A vacuum pump is cooled by a stainless tube that ends in a pocket at the edge of the pump's body. This part joins each tube end to a screwed hose nozzle.

Distances in mm from the pump's axis, along the tube:
- Tube 7.94 outside, 0.9 wall, ending at 104.
- Pocket from 94 outward, 22.5 wide and 19.2 high, closed below by a plate. The tube lies at mid-height. The body ends at 116.
- Nozzle: male G 1/4, 10 long, with a sealing washer 18.7 outside that needs a flat face clear of the body.
- A spanner tightens the nozzle, and the tube must not twist.
- Water at 15–35 °C, up to 6 bar, 100 l/h.
- Two per pump, 1,200 a year.

The tube is stainless, so a port of the same 304 can be welded to it. It is turned from hexagon bar of 19.05 mm. In the 19.2 mm high pocket the flats have only 0.15 mm of play, so pocket and plate stop the port after a turn of less than 1° and spare the tube the spanner's torque.

A socket 8 mm wide and 6 mm deep takes the tube. Behind it a 6 mm bore keeps the water way about as wide as the tube's own. The G 1/4 thread is 15 mm deep, more than the nozzle needs.

The port is 28 mm long, which puts its end 10 mm outside the body. The flat face there is 18.8 mm wide, just enough for the washer.

CAD program (build123d, mm):

```python
"""Water port. z runs outward from its inner end, 98 from the pump's axis; y points up."""

from collections import namedtuple
from math import dist
from build123d import *

EDGE_BREAK = 0.3  # on corners passed as broken; this port passes none
Thread = namedtuple("Thread", "d pitch seal cord", defaults=(0, 1.5))  # seal, cord: its O-ring
G4 = Thread(13.16, 1.337)
TUBE_END = 104
PORT_Y = 98
PORT_L = 28
PORT_THREAD_Z = 13
WATER_HEX = 19.05


def break_corners(section, corners):
    chamfer([v for v in section.vertices() if any(dist((v.X, v.Y), corner) < 0.01 for corner in corners)], EDGE_BREAK)


def half_section(*corners, broken=()):
    """The half section of a round piece, from (radius, z) corners."""
    with BuildSketch(Plane.XZ, mode=Mode.PRIVATE) as section:
        Polygon(*corners, align=None)
        if broken:
            break_corners(section, broken)
    return section.sketch.face()


def hexagon(across_flats, z=0):
    with BuildSketch(Plane.XY.offset(z), mode=Mode.PRIVATE) as sketch:
        RegularPolygon(across_flats / 2, 6, major_radius=False)
    return sketch.sketch


def water_port_section():
    r, socket = G4.d / 2, TUBE_END - PORT_Y
    return half_section((4, 0), (9, 0), (11.1, 1.2), (11.1, PORT_L - 1), (9.4, PORT_L), (r, PORT_L),
                        (r, PORT_THREAD_Z), (5.9, PORT_THREAD_Z), (5.9, PORT_THREAD_Z - 4), (3, PORT_THREAD_Z - 4), (3, socket), (4, socket))


with BuildPart() as water:
    revolve(water_port_section())
    extrude(hexagon(WATER_HEX), PORT_L, mode=Mode.INTERSECT)

result = water.part
```
